A status lamp sits on an upright circuit board inside a watertight housing, and the owner must see it from underneath, through the housing's floor. The floor is 3 mm thick with a 4.3 mm hole; measured from its outer face and the hole's axis, the lamp shines sideways at the axis from 12 mm up, on a board face 5.4 mm away. Water stands against the outside at up to 3 m depth, the inside stays in air, and 30,000 of these are needed a year.

Light has to turn from level to straight down, so the top of a 4 mm rod is cut at 45° across the lamp's height. Clear PC against air reflects everything beyond about 39°, so the plain cut face works as a mirror and needs no coating. The mould is polished for that reason.

Below, the rod fills the hole through the floor and ends flush with the outside. A flange 8 mm across and 1.5 mm thick lies on the inner face. It sets the height and gives the glue a broad ring to seal on, while still clearing the board.

Water pushes the rod inward, away from its seat, but at 3 m that is only 0.029 MPa x 14 mm² = 0.4 N, which the glue bears easily.

The rod narrows slightly away from the flange both ways, so it leaves a simple two-part mould. The gate is on the flange, out of the light's path.

The model, in CadQuery:

```python
"""Light pipe."""

import math
import cadquery as cq

DRAFT = 1
CAN_WALL = 3
PIPE_D = 4
LAMP_H = 9


def post(d, z0, z1, draft=DRAFT):
    """A round post or hole that is d across at z0 and narrows toward z1."""
    r1 = d / 2 - abs(z1 - z0) * math.tan(math.radians(draft))
    return (
        cq.Workplane("XZ")
        .polyline([(0, z0), (d / 2, z0), (r1, z1), (0, z1)])
        .close()
        .revolve(360, (0, 0, 0), (0, 1, 0))
    )


top = CAN_WALL + LAMP_H + PIPE_D / 2
pipe = (
    post(PIPE_D + 0.05, CAN_WALL, 0)
    .union(post(2 * PIPE_D, CAN_WALL, CAN_WALL + 1.5, 3))
    .union(post(PIPE_D, CAN_WALL, top))
)

# A face at 45 degrees turns the lamp's light down.
mirror_cut = (
    cq.Workplane("XZ")
    .polyline([(-PIPE_D, top - 1.3 * PIPE_D), (PIPE_D, top + 0.7 * PIPE_D), (-PIPE_D, top + PIPE_D)])
    .close()
    .extrude(PIPE_D, both=True)
)

result = pipe.cut(mirror_cut)
```
